- Keeps a robot's wheel carrier upright as its suspension moves; works parallel to a lower arm.
- Axes: frame pivot and carrier pin, both 10 mm, 182 mm apart.
- Across the link, measured from the frame's inner running face: the outer face is at 24.2 mm. At the carrier end, the coil-over's foot ends at 7.5 mm and the pin's head starts at 23.2 mm.
- Dry bushes run on both pins: 12 mm outside, flange 18 x 1 mm. Two 9 mm long go in at the frame end, one 14 mm long at the carrier end.
- Load: about 600 N along the link, at peak wheel torque on full bump.
- Swings from 6° down to 12° up. A 7 mm cable moves just below its middle.
- Wet and gritty surroundings.
- Yearly need: 400.

The force is small, so the bushes and the neighbours set the sizes. At the bores, 600 N over (22 - 12) x 14 mm² gives 4 MPa. I mill the link from 6061-T6, reaming both 12 mm bores in the same set-up as the outline, because their spacing and parallelism keep the wheel upright. Clear anodising protects it from road water.

The frame end is a 22 mm long hub. With two 1 mm flanges it fills the 24.2 mm gap, less 0.2 mm of play, and its length steadies the link sideways. The rest is only 14 mm thick and flush with the hub's outer face, so it passes outside the coil-over's foot.

Both ends are 22 mm across, which leaves 5 mm of metal round each bush. The bar between them is 14 mm high to leave depth for the cable below. Radii of 12 mm join it to the ends. Chamfers of 0.5 mm lead the bushes in.

The model, in OpenSCAD:

```openscad
// Upper link. x runs from the frame pivot to the carrier pin. z points outward, and z = 0 is the link's outer face, 23 mm from the frame's inner running face.

$fn = 96;
eps = 0.01;

LEAD = 0.5;  // lead-in chamfer
KNEE = [216, 112];
ARM_PIVOT = [46, 177];
ARM_L = norm(KNEE - ARM_PIVOT);
BUSH_D = 12;
BUSH_FLANGE = 1;
BEAM_X = 309;
YOKE_T = 20;
ARM_X = 332;
ARM_W = 40;
LINK_X = ARM_X + ARM_W / 2;
LINK_T = 14;
LINK_H = 14;
LINK_R = 11;
LINK_FILLET = 12;

LINK_HUB = LINK_X - BEAM_X - YOKE_T - BUSH_FLANGE;

// The beam, with fillets that run out tangent to the round ends.
module beam() {
    steps = 16;
    y = LINK_H / 2 + LINK_FILLET;
    reach = LINK_R + LINK_FILLET;
    x = sqrt(reach * reach - y * y);
    sweep = acos(y / reach);
    edge = concat(
        [for (i = [0 : steps]) let (a = 270 - sweep * (1 - i / steps))
            [x + LINK_FILLET * cos(a), y + LINK_FILLET * sin(a)]],
        [for (i = [0 : steps]) let (a = 270 + sweep * i / steps)
            [ARM_L - x + LINK_FILLET * cos(a), y + LINK_FILLET * sin(a)]]
    );
    polygon(concat(
        edge,
        [for (i = [len(edge) - 1 : -1 : 0]) [edge[i][0], -edge[i][1]]]
    ));
}

// A through bore from z = 0 down, with a lead-in at each mouth.
module bore(d, depth) {
    r = d / 2;
    rotate_extrude()
        polygon([
            [0, -depth - eps],
            [r + LEAD + eps, -depth - eps],
            [r, -depth + LEAD],
            [r, -LEAD],
            [r + LEAD + eps, eps],
            [0, eps]
        ]);
}

difference() {
    union() {
        translate([0, 0, -LINK_T])
            linear_extrude(height = LINK_T)
                beam();
        translate([ARM_L, 0, -LINK_T])
            cylinder(r = LINK_R, h = LINK_T);
        translate([0, 0, -LINK_HUB])
            cylinder(r = LINK_R, h = LINK_HUB);
    }
    bore(BUSH_D, LINK_HUB);
    translate([ARM_L, 0, 0])
        bore(BUSH_D, LINK_T);
}
```
